A folded mesh liner holds small parts on a furnace tray. Its corners are cut away to clear the posts, and this piece closes one corner so that parts can't roll out. It also ties the two mesh walls together.

Datum: the point where the two fold lines would cross, in the middle plane of the weave.
- The cut-out runs back 66 mm from each fold line. The crests of the floor mesh are 2.9 mm above datum.
- Both walls lean outwards by 15 degrees. Their last wire lies 42 mm up the slope.
- A 58 mm sleeve stands in the corner, its axis 6 mm inside one fold line and 12 mm inside the other. Keep 20 mm clear, since the liner shifts.

Loads are light: rolling parts, and a 3 kg liner lifted by its edges. It sees nitriding gas at 580 °C. 2,400 a year, the same piece for all corners.

One bent strip can follow the cut-out from wall to wall. It is 2 mm sheet in 310, laser cut, rolled to a 40 mm radius at the middle of the sheet, and folded at both ends.

It stands on the mesh crests and is 39 mm high, so it ends at about 42 mm, roughly level with the walls' last wire at 42 x cos 15° = 41 mm. The nearest it comes to the sleeve is 66 - 1 - 12 - 29 = 24 mm.

Each end turns into a 40 mm tab that lies against the inside of the leaning wall, where it crosses several wires to weld to. The bend follows the wall's 15 degree lean, so the tab lies flat. The inside bend radius is 2 mm, one sheet thickness, and the tabs' free corners are rounded for gloves.

The strip is symmetrical about the corner's diagonal, so one piece serves every corner.

The part in FreeCAD (millimetres):

```python
"""Corner strip. Stands on the mesh; its origin is the floor's corner, in the middle plane of the weave."""

import FreeCAD as App
import Part
from FreeCAD import Vector
from math import cos, hypot, radians, sin

WIRE_D, PITCH = 2.5, 18
WAVE, CRIMP = PITCH / 3, 1.54  # intercrimp: three crimps to a pitch, deep enough to seat the crossing wire
MESH_H = CRIMP + WIRE_D / 2 * hypot(1, 2 * CRIMP / WAVE)  # from the middle of the weave to its crests
CUT_OUT, CUT_OUT_R = 66, 40
FLARE = 15
STRIP_T, STRIP_H = 2, 39
TAB_L, TAB_R, TAB_CORNER = 40, 2, 2

s, c = sin(radians(FLARE)), cos(radians(FLARE))
wall = App.Placement(Vector(0, -CUT_OUT, 0), App.Rotation(Vector(0, 1, 0), FLARE))
other_wall = App.Placement(Vector(-CUT_OUT, 0, 0), App.Rotation(Vector(1, 0, 0), -FLARE))
origin, diagonal = Vector(0, 0, 0), Vector(1, -1, 0)
bend = MESH_H + STRIP_T + TAB_R  # where the tab's bend starts, inside the wall

# two walls and the round corner between them
outer, inner = CUT_OUT + STRIP_T / 2, CUT_OUT - STRIP_T / 2
mid = CUT_OUT_R - CUT_OUT  # x and y of the corner's centre
outer_mid = mid - (CUT_OUT_R + STRIP_T / 2) * cos(radians(45))
inner_mid = mid - (CUT_OUT_R - STRIP_T / 2) * cos(radians(45))
profile = Part.Wire([
    Part.makeLine(Vector(bend, -outer, MESH_H), Vector(mid, -outer, MESH_H)),
    Part.Arc(Vector(mid, -outer, MESH_H), Vector(outer_mid, outer_mid, MESH_H), Vector(-outer, mid, MESH_H)).toShape(),
    Part.makeLine(Vector(-outer, mid, MESH_H), Vector(-outer, bend, MESH_H)),
    Part.makeLine(Vector(-outer, bend, MESH_H), Vector(-inner, bend, MESH_H)),
    Part.makeLine(Vector(-inner, bend, MESH_H), Vector(-inner, mid, MESH_H)),
    Part.Arc(Vector(-inner, mid, MESH_H), Vector(inner_mid, inner_mid, MESH_H), Vector(mid, -inner, MESH_H)).toShape(),
    Part.makeLine(Vector(mid, -inner, MESH_H), Vector(bend, -inner, MESH_H)),
    Part.makeLine(Vector(bend, -inner, MESH_H), Vector(bend, -outer, MESH_H)),
])
strip = Part.Face(profile).extrude(Vector(0, 0, STRIP_H))

# each wall ends on a slant, where its tab's bend starts
end = Part.makeBox(3 * bend, 2 * STRIP_T, 2 * STRIP_H, Vector(-bend, -STRIP_T, 0))
other_end = end.mirror(origin, diagonal)
end.Placement = wall
other_end.Placement = other_wall
strip = strip.cut(end).cut(other_end)

# a tab lies against the inside of each wall
z = (MESH_H - bend * s) / c
y = -TAB_R - STRIP_T / 2  # the bend's centre
x_in, x_out = TAB_R - bend, TAB_R + STRIP_T - bend
r_in, r_out = TAB_R * cos(radians(45)), (TAB_R + STRIP_T) * cos(radians(45))
profile = Part.Wire([
    Part.Arc(Vector(-bend, STRIP_T / 2, z), Vector(r_out - bend, y + r_out, z), Vector(x_out, y, z)).toShape(),
    Part.makeLine(Vector(x_out, y, z), Vector(x_out, y - TAB_L, z)),
    Part.makeLine(Vector(x_out, y - TAB_L, z), Vector(x_in, y - TAB_L, z)),
    Part.makeLine(Vector(x_in, y - TAB_L, z), Vector(x_in, y, z)),
    Part.Arc(Vector(x_in, y, z), Vector(r_in - bend, y + r_in, z), Vector(-bend, -STRIP_T / 2, z)).toShape(),
    Part.makeLine(Vector(-bend, -STRIP_T / 2, z), Vector(-bend, STRIP_T / 2, z)),
])
tab = Part.Face(profile).extrude(Vector(0, 0, STRIP_H / c))
corners = [e for e in tab.Edges if e.CenterOfMass.y < y - TAB_L + 0.01 and e.Length < STRIP_T + 0.01]
tab = tab.makeFillet(TAB_CORNER, corners)
other_tab = tab.mirror(origin, diagonal)
tab.Placement = wall
other_tab.Placement = other_wall

result = strip.multiFuse([tab, other_tab]).removeSplitter()
Part.show(result)
```
